- Sits round an 18 mm plunger between a pump's manifold and crankcase. It backs the high-pressure seal, holds the low-pressure seal and leads off seepage between them.
- Datum: the face toward the pressure. A PTFE ring, 18 x 26 x 1.5 mm, bears on it.
- Manifold bore: 26 mm up to 1.8 mm behind the datum, then 29 mm to the joint at 8.5 mm. The crankcase continues at 29 mm.
- A flat back ring, 19 mm inside, supports the case at 13.5 mm.
- A return drilling opens in the wall of the 29 mm bore, centred 3.3 mm behind the datum.
- Low-pressure seal: 18 x 24 x 4.5 mm, fitted from the back.
- Load: 250 bar on the 18 to 26 mm annulus, 6.9 kN. Seepage is at suction pressure, up to 6 bar, and must not escape along the outside.
- 15,000 a year.

This ring is a strut first: 6.9 kN passes through it to the crankcase. I turn it from C360 brass bar, which suits water and cuts quickly.

The 25.94 mm nose enters the manifold's 26 mm bore and supports the PTFE ring, with an 18.3 mm hole round the plunger. Behind that the bore opens to 20 mm to collect seepage. Two 2 mm drills right through the nose give four outlets into the space round it, where the return drilling starts, so the case can sit at any angle. The drilled nose has about 190 mm², or 36 MPa; the rear rim, between its chamfers, has about 140 mm², or 50 MPa.

An outside groove takes a 26 x 1.5 mm O-ring ahead of the joint. The 28.94 mm land behind it spans the joint and lines up the two housings. At the back, a 24 mm recess 5 mm deep holds the low-pressure seal with 0.5 mm to spare.

CAD program (FreeCAD, mm):

```python
"""Seal case."""

import FreeCAD as App
import Part
from FreeCAD import Vector

SEAL_BORE = 29
PLUNGER_D = 18
PACKING_D = 26
SEAL_CASE_L = 13.5

nose_r = (PACKING_D - 0.06) / 2  # its nose enters the packing's bore
case_r = (SEAL_BORE - 0.06) / 2
rod_r = (PLUNGER_D + 0.3) / 2

SEAL_CASE = [
    (nose_r, 0),
    (nose_r, 4),
    (case_r - 0.3, 4),
    (case_r, 4.3),
    (case_r, 5),
    (26.6 / 2, 5),
    (26.6 / 2, 7),
    (case_r, 7),
    (case_r, SEAL_CASE_L - 0.4),
    (case_r - 0.4, SEAL_CASE_L),
]
SEAL_CASE_BORE = [
    (rod_r, 0),
    (rod_r, 1.5),
    (20 / 2, 1.5),
    (20 / 2, 8.5),
    (24 / 2, 8.5),
    (24 / 2, SEAL_CASE_L - 0.4),
    (24 / 2 + 0.4, SEAL_CASE_L),
]

points = [Vector(r, 0, z) for r, z in SEAL_CASE + SEAL_CASE_BORE[::-1]]
profile = Part.Face(Part.makePolygon(points + points[:1]))
piece = profile.revolve(Vector(0, 0, 0), Vector(0, 0, 1), 360)

SEAL_CASE_HOLES = [(2, 2.75, Vector(1, 0, 0)), (2, 2.75, Vector(0, 1, 0))]
for d, z, axis in SEAL_CASE_HOLES:
    piece = piece.cut(Part.makeCylinder(d / 2, 40, Vector(0, 0, z) - axis * 20, axis))

result = piece
Part.show(result)
```
